Standing on a robot's turntable, this part holds two drive units that face each other on a level axis 246 mm above its sole. Each unit has a 160 mm body and a 195 mm flange that seats 183 mm from the middle, with eight M6 screws and two 8 mm dowels on a 176 mm circle; each delivers up to 880 N m. The arm's root and crank turn between them and need 240 mm of width; they swing out at the rear above 120 mm and at the front above 230 mm. Three buffer posts stand inside, their feet 220 mm below the axis, each on two M12 screws. The turntable, 352 mm across, offers four M12 threads at ±80 by ±139 mm and two 10 mm dowels at ±112 mm. A cable bundle rises at 60 by 43 mm; 62 mm above the sole, each cheek passes its leads by two 23 mm receptacles and an M20 gland. Two switch brackets, on four M6 screws, and a sensor box, on two M4, share the floor; a cover closes the front on four M5 screws, and an M4 screw on one cheek holds a cable clip. Weld dust; 300 a year; the whole 350 kg robot is lifted by it.

A box open at the top, with thick cheeks and many bosses, is a casting. Three hundred a year suits sand, and A356 keeps the turning mass down. One core forms the inside.

The floor is 26 mm thick, because the buffer posts pull on M12 threads cut straight into it. Plain walls are 12 mm. Round the bores the cheeks run from 120 to 183 mm, less up to 3.4 mm of draft inside, so each bore is 60 to 63 mm long. The rear wall stops at 80 mm and the front at 194, below the swinging links.

The torque goes into the dowels: 880 / (2 × 0.088) = 5 kN each, or about 52 MPa on 12 mm of hole. Their holes are reamed through the drive unit's bare housing, bolted in place, so that both dowels bear; fork and housing then stay together.

One turntable dowel sits in a round hole and the other in a slot of 10.04 × 14 mm, so their spacing may vary. Bosses on top of the cheeks take M12 eye bolts. Sole, cheeks and bolt seats are machined, and a window in the front wall lets a hand in. A sand casting of this size needs 3 mm of stock to clean up, and draft thins the stock toward the front and rear. So the flange has 3 mm at its thinnest, above and below, and so have the cheeks' faces and the tops of the eye bolts' bosses; under the middle of the sole it grows to 7.8 mm. With 0.8 mm under the sole's front and rear edges, about 1 mm on the bolt seats and 1.5 mm at the bosses' rims, cast skin could stay on the finished faces.

The part in build123d (millimetres):

```python
"""Shoulder fork."""

import math
from functools import cache
from typing import NamedTuple
from build123d import *

LOW = (Align.CENTER, Align.CENTER, Align.MIN)
HIGH = (Align.CENTER, Align.CENTER, Align.MAX)
COARSE = {3: 0.5, 4: 0.7, 5: 0.8, 6: 1, 8: 1.25, 10: 1.5, 12: 1.75}
CENTRE = [(0, 0)]


class Holes(NamedTuple):
    """Like holes that start on a face and run against its normal."""

    name: str
    face: Plane
    spots: list
    d: float
    depth: float
    kind: str = "drill"  # drill, tap, ream, bore (a fit) or mill (a clearance)
    head: tuple = ()  # counterbore: diameter, depth
    pitch: float = 0  # of a fine thread
    through: bool = False
    lead_in: bool = True  # of a bore

    @property
    def lead(self):
        return self.pitch or COARSE[self.d]

    @property
    def core(self):
        """The tap drill."""
        return round(10 * (self.d - self.lead)) / 10

    @property
    def drilled(self):
        """How deep the tap drill goes."""
        return self.depth + (0 if self.through else 2.5 * self.lead)


def polar(radius, angle):
    return radius * math.cos(math.radians(angle)), radius * math.sin(math.radians(angle))


def circle(diameter, count, start=0):
    return [polar(diameter / 2, start + 360 * k / count) for k in range(count)]


def corners(u, v, at=(0, 0)):
    return [(at[0] + a * u, at[1] + b * v) for a, b in ((1, 1), (-1, 1), (-1, -1), (1, -1))]


def up(z):
    return Plane.XY.offset(z)


def down(z):
    """An underside; its x is the piece's."""
    return Plane((0, 0, z), (1, 0, 0), (0, 0, -1))


def flank(x, y=0, z=0):
    """A side face at x, looking outward, with its origin on a pivot; its x is the piece's y."""
    return Plane((x, y, z), (0, 1, 0), (math.copysign(1, x), 0, 0))


SHOULDER_Z = 790
DRAFT = 1.5
SLOPE = math.tan(math.radians(DRAFT))
STOCK = 3  # in the cast bores, on the radius, and on flat faces at their thin ends
PRINT = 30  # length of a core print
PLAY = 0.04  # of the slot across its dowel
LEAD_IN = 0.6
EDGE_BREAK = 0.4  # round the machined faces of castings, where a hand meets them
M23_THREAD = (23, 28)
CRANK_IN = 84
CRANK_OUT = 116
CHEEK_IN = 120
CHEEK_OUT = 183
HOUSING_D, HOUSING_BODY, HOUSING_PCD = 195, 160, 176
GLAND_LEAN = 22.5  # the two dowels of each drive unit lie on a line so far from level
FOOT_H = 290
DRUM_H = 251
FORK_Z = FOOT_H + DRUM_H + 3
FORK_BOLTS, FORK_DOWELS, RISER_AT, RISER_D = corners(80, 139), [(-112, 0), (112, 0)], (60, 43), 44
AXIS_H = SHOULDER_Z - FORK_Z
FORK_FLANGE_D, FORK_LEDGE, FORK_DEPTH, FORK_CORNER, FORK_BLEND = 364, 12, 101, 14, 10
SEAT_D, SEAT_AT = 125, corners(98, 170)  # back spot faces for the four bolts
FORK_ROWS = [(5, 141), (AXIS_H - 24, 182)]  # height, half width
FORK_FLOOR, FORK_WALL, FORK_FRONT_H, FORK_REAR_H, FORK_WINDOW = 26, 12, 194, 80, (180, 96, 120)
FORK_LEAN = (FORK_ROWS[1][1] - FORK_ROWS[0][1]) / (FORK_ROWS[1][0] - FORK_ROWS[0][0])
FORK_FRONT = Plane((0, -FORK_DEPTH, 0), (1, 0, 0), (0, -1, 0))


def fork_side(side, y, z):
    """The slanted outer face of a cheek at y, z."""
    x = FORK_ROWS[0][1] + FORK_LEAN * (z - FORK_ROWS[0][0]) - SLOPE * abs(y)
    return Plane((side * x, y, z), z_dir=(side, math.copysign(SLOPE, y), -FORK_LEAN))


FORK_PORTS = {(side, y): fork_side(side, y, 62) for side in (-1, 1) for y in (-56, -18, 56)}
FORK_GLANDS = {(side, y): face for (side, y), face in FORK_PORTS.items() if abs(y) < FORK_DEPTH / 2}
FORK_RECEPTACLES = [Holes("receptacle", face, CENTRE, M23_THREAD[0] + 0.5, FORK_WALL * abs(face.z_dir.X), through=True) for spot, face in FORK_PORTS.items() if spot not in FORK_GLANDS]
FORK_CLIP_TAP = Holes("clip of the rear skin lead", Plane((-140, 0, AXIS_H), (1, 0, 0), (0, *polar(1, 55))).offset(HOUSING_D / 2), CENTRE, 4, 8, "tap")
FORK_BORES = [Holes("drive cartridge", flank(side * CHEEK_OUT, 0, AXIS_H), CENTRE, HOUSING_BODY, CHEEK_OUT - CHEEK_IN, "bore", through=True) for side in (-1, 1)]
FORK_DRIVE_TAPS = [Holes("cartridge screws", flank(side * CHEEK_OUT, 0, AXIS_H), circle(HOUSING_PCD, 8), 6, 16, "tap") for side in (-1, 1)]
FORK_GLAND_TAPS = [Holes("gland", face, CENTRE, 20, FORK_WALL + 2, "tap", pitch=1.5, through=True) for face in FORK_GLANDS.values()]
FORK_COVER_TAPS = Holes("front cover", FORK_FRONT, corners(77, 64, (0, 118)), 5, FORK_WALL, "tap", through=True)
FORK_DOWEL_HOLES = [Holes("cartridge dowels", flank(side * CHEEK_OUT, 0, AXIS_H), circle(HOUSING_PCD, 2, -side * GLAND_LEAN), 8, 12.5, "ream") for side in (-1, 1)]
LIFT_X, LIFT_BOSS, LIFT_H = 146, 32, 21  # the robot is lifted by two eye bolts M12, DIN 580; at other times plugs shut their threads
FORK_LIFT_TAPS = Holes("eye bolts", up(AXIS_H + HOUSING_BODY / 2 + LIFT_H), [(-LIFT_X, 0), (LIFT_X, 0)], 12, LIFT_H, "tap", through=True)
STOP_POSTS = (-20, 20)
STOP_POST_T = 25.4
STOP_POST_FOOT = (70, 20)
STOP_POST_HEAD = 12
STOP_POST_SCREW = 54
BUFFER_R = 61
BUFFER_Z = AXIS_H - FORK_FLOOR - BUFFER_R
STOP_POST_HOLES = [Holes("screws", Plane((0, STOP_POST_FOOT[1], STOP_POST_T / 2), (1, 0, 0), (0, 1, 0)), [(-STOP_POST_SCREW, 0), (STOP_POST_SCREW, 0)], 13.5, STOP_POST_FOOT[1], through=True),
                   Holes("buffers", Plane((STOP_POST_HEAD, BUFFER_Z, STOP_POST_T / 2), z_dir=(1, 0, 0)), CENTRE, 8, 2 * STOP_POST_HEAD, "tap", through=True)]
ELBOW_POST_X = (CRANK_IN + CRANK_OUT) / 2
ELBOW_POST_FOOT = (87, 24)
ELBOW_POST_SCREW = 76
ELBOW_POST_SCREWS = Holes("screws", Plane((0, ELBOW_POST_FOOT[1], STOP_POST_T / 2), (1, 0, 0), (0, 1, 0)), [(-ELBOW_POST_SCREW, 0), (ELBOW_POST_SCREW, 0)], 13.5, ELBOW_POST_FOOT[1], through=True)
TRACKS = {"elbow": -100, "shoulder": -52}
BRACKET_X, BRACKET_SPAN = sum(TRACKS.values()) / 2, TRACKS["shoulder"] - TRACKS["elbow"]
BRACKET_SCREW = 13
SENSOR_BOX_AT = (58, -28)
SENSOR_BOX_SCREWS = [(0, -42), (0, 42)]
FORK_BRACKET_TAPS = Holes("switch brackets", down(0), corners(BRACKET_SPAN / 2, BRACKET_SCREW, (BRACKET_X, 0)), 6, FORK_FLOOR, "tap", through=True)
FORK_BOX_TAPS = Holes("sensor box", down(0), [(SENSOR_BOX_AT[0] + u, -SENSOR_BOX_AT[1] - v) for u, v in SENSOR_BOX_SCREWS], 4, FORK_FLOOR, "tap", through=True)
FORK_POST_TAPS = Holes("stop posts", down(0), [(x, y) for x in STOP_POSTS for y, _ in STOP_POST_HOLES[0].spots] + [(ELBOW_POST_X, y) for y, _ in ELBOW_POST_SCREWS.spots], 12, FORK_FLOOR, "tap", through=True)
FORK_SOLE_HOLES = [Holes("fork bolts", down(0), FORK_BOLTS, 13.5, FORK_LEDGE, through=True), Holes("dowel", down(0), FORK_DOWELS[:1], 10, 12, "ream"),
                   Holes("harness", down(0), [(RISER_AT[0], -RISER_AT[1])], RISER_D, FORK_FLOOR, "mill", through=True)]
FORK_SLOT_FACE, FORK_SLOT = down(0).shift_origin(FORK_DOWELS[1]), (FORK_SOLE_HOLES[1].d + PLAY, 14, FORK_SOLE_HOLES[1].depth)  # width, length, depth
FORK_HOLES = [*FORK_BORES, *FORK_DRIVE_TAPS, *FORK_DOWEL_HOLES, *FORK_GLAND_TAPS, *FORK_RECEPTACLES, FORK_CLIP_TAP, FORK_COVER_TAPS, FORK_LIFT_TAPS, FORK_BRACKET_TAPS, FORK_BOX_TAPS, FORK_POST_TAPS, *FORK_SOLE_HOLES]


def broken(points):
    """An outline with its chamfers worked out; rounded corners keep their radius."""
    out = []
    for before, (r, z, *edge), after in zip(points[-1:] + points, points, points[1:] + points[:1]):
        if edge and edge[0] > 0:
            out += [(r + (p[0] - r) * edge[0] / math.dist(p[:2], (r, z)), z + (p[1] - z) * edge[0] / math.dist(p[:2], (r, z))) for p in (before, after)]
        else:
            out.append((r, z, *edge))
    return out


def outline(points, plane=Plane.XZ):
    """A closed sketch through the points."""
    points = broken(list(points))
    with BuildSketch(plane) as sketch:
        with BuildLine():
            Polyline(*[p[:2] for p in points], close=True)
        make_face()
        for x, y, radius in (p for p in points if len(p) > 2):
            fillet(sketch.vertices().sort_by_distance((x, y, 0))[0], -radius)
    return sketch.sketch


def section(plane, half, low, high, corner):
    """A casting's section, widest on the parting line and drafted to both sides of it."""
    a, b = half - SLOPE * abs(low), half - SLOPE * high
    return outline([(half, 0), (b, high, -corner), (-b, high, -corner), (-half, 0), (-a, low, -corner), (a, low, -corner)], plane)


def slab(plane, u0, u1, v0, v1, corner):
    return outline([(u, v, -corner) for u, v in ((u0, v0), (u1, v0), (u1, v1), (u0, v1))], plane)


def ridged(half, reach):
    """A bar along z whose sides at x = +-half fall away from the parting plane y = 0 by the draft."""
    end = half - SLOPE * reach
    with BuildPart() as bar:
        extrude(outline([(half, 0), (end, reach), (-end, reach), (-half, 0), (-end, -reach), (end, -reach)], Plane.XY), reach, both=True)
    return bar.part


def pad(face, diameter, depth):
    """A boss that stands out to a face with its machining stock, as a shallow cone for draft."""
    r = diameter / 2
    with BuildPart() as boss:
        revolve(outline([(0, -depth), (r + 3, -depth), (r, STOCK), (0, STOCK + 2 * r * SLOPE)]), Axis.Z)
    return face.location * boss.part


def face_off(face, diameter, stock=3 * STOCK):
    with Locations(face):
        Cylinder(diameter / 2, stock, align=LOW, mode=Mode.SUBTRACT)


def border(piece, face):
    """The outline of the largest flat that a piece has in a plane."""
    flats = [flat for flat in piece.faces().filter_by(face) if abs(face.to_local_coords(flat.center()).Z) < 0.01]
    return max(flats, key=lambda flat: flat.area).outer_wire()


def drill(*sets):
    """Cuts sets of holes; a hole that goes through is carried on past curved faces."""
    for h in sets:
        past = 1.5 * h.through
        with Locations(*[h.face.location * Pos(*spot) for spot in h.spots]):
            with Locations((0, 0, -h.depth - past)):
                Cylinder(h.d / 2, h.depth + past + 1, align=LOW, mode=Mode.SUBTRACT)
            if h.kind == "tap" and not h.through:
                Cylinder(h.core / 2, h.drilled, align=HIGH, mode=Mode.SUBTRACT)
            if h.head:
                Cylinder(h.head[0] / 2, h.head[1], align=HIGH, mode=Mode.SUBTRACT)
            if h.kind == "bore" and h.lead_in:
                Cone(h.d / 2, h.d / 2 + LEAD_IN, LEAD_IN, align=HIGH, mode=Mode.SUBTRACT)


def keyseat(face, key):
    with BuildSketch(face) as seat:
        SlotOverall(key[1], key[0])
    extrude(seat.sketch, key[2], both=True, mode=Mode.SUBTRACT)


def barrel(radius, half, edge):
    """A drum about x whose ends are drafted to both sides of y = 0; half is its least half length."""
    with BuildPart() as drum:
        Cylinder(radius, 3 * half, rotation=(0, 90, 0))
        for side in (-1, 1):
            split(bisect_by=Plane((side * (half + radius * SLOPE), 0, 0), z_dir=(-side, -SLOPE, 0)))
        fillet(drum.edges().filter_by(GeomType.ELLIPSE), edge)
        split(bisect_by=Plane.XZ, keep=Keep.BOTTOM)
        mirror(about=Plane.XZ)
    return drum.part


@cache
def fork_outside():
    r = FORK_FLANGE_D / 2
    with BuildPart() as flange:
        Cylinder(r, 6 * FORK_LEDGE)
        with Locations(Location((0, 0, FORK_LEDGE / 2), (0, 90, 0))):
            add(ridged(FORK_LEDGE / 2 + STOCK + r * SLOPE, r + 1), mode=Mode.INTERSECT)
    with BuildPart() as body:
        rows = [(z, half, FORK_DEPTH) for z, half in FORK_ROWS] + [(AXIS_H + 14, FORK_ROWS[1][1], HOUSING_D / 2 - 3)]
        loft([section(up(z), half, -deep, deep, FORK_CORNER) for z, half, deep in rows], ruled=True)
        with Locations((0, 0, AXIS_H)):
            add(barrel(HOUSING_D / 2, CHEEK_OUT + STOCK, 2))
        add(flange.part)
        fillet([e for e in body.edges(Select.NEW) if e.center().Z > FORK_LEDGE], FORK_BLEND)
        for spot in FORK_LIFT_TAPS.spots:
            add(pad(FORK_LIFT_TAPS.face.shift_origin((*spot, FORK_LIFT_TAPS.face.origin.Z)), LIFT_BOSS, 8))
    return body.part


@cache
def fork_room():
    inside, top = FORK_DEPTH - FORK_WALL, AXIS_H + HOUSING_D / 2 + PRINT
    with BuildPart() as room:
        extrude(slab(up(FORK_FLOOR), -CHEEK_IN, CHEEK_IN, -inside, inside, 8), top - FORK_FLOOR - 10)
        pocket = [(z, FORK_ROWS[0][1] + FORK_LEAN * (z - FORK_ROWS[0][0]) - FORK_WALL) for z in (FORK_FLOOR + 14, AXIS_H - HOUSING_D / 2 - 4)]
        loft([section(up(z), half, 3 - inside, inside - 3, 8) for z, half in pocket], ruled=True)
        half = CHEEK_IN + SLOPE * (FORK_DEPTH + PRINT)
        for low, reach in ((FORK_FRONT_H, 1), (FORK_REAR_H, -1)):
            extrude(slab(Plane.XZ, -half, half, low - SLOPE * FORK_DEPTH, top, 16), reach * (FORK_DEPTH + PRINT), taper=DRAFT)
        wide, high, middle = FORK_WINDOW
        extrude(slab(Plane.XZ, -wide / 2, wide / 2, middle - high / 2, middle + high / 2, 16), FORK_DEPTH + PRINT, taper=DRAFT)
        with Locations((0, 0, AXIS_H)):
            add(barrel(HOUSING_BODY / 2 - STOCK, CHEEK_OUT + PRINT, 2))
    return room.part


with BuildPart() as fork:
    add(fork_outside())
    add(fork_room(), mode=Mode.SUBTRACT)
    face_off(down(0), 2 * FORK_FLANGE_D)
    for side in (-1, 1):
        face_off(flank(side * CHEEK_OUT, 0, AXIS_H), 1.2 * HOUSING_D)
    for spot in SEAT_AT:
        face_off(Plane((*spot, FORK_LEDGE)), SEAT_D)
    face_off(FORK_LIFT_TAPS.face, 2 * CHEEK_OUT)
    for face in (down(0), *[bore.face for bore in FORK_BORES]):
        chamfer(border(fork, face).edges(), EDGE_BREAK)
    seat_edges = fork.edges().filter_by(GeomType.CIRCLE).filter_by_position(Axis.Z, FORK_LEDGE - 0.01, FORK_LEDGE + 0.01)
    chamfer(seat_edges.filter_by(lambda edge: edge.radius > SEAT_D), EDGE_BREAK)
    drill(*FORK_HOLES)
    keyseat(FORK_SLOT_FACE, FORK_SLOT)

result = fork.part
```
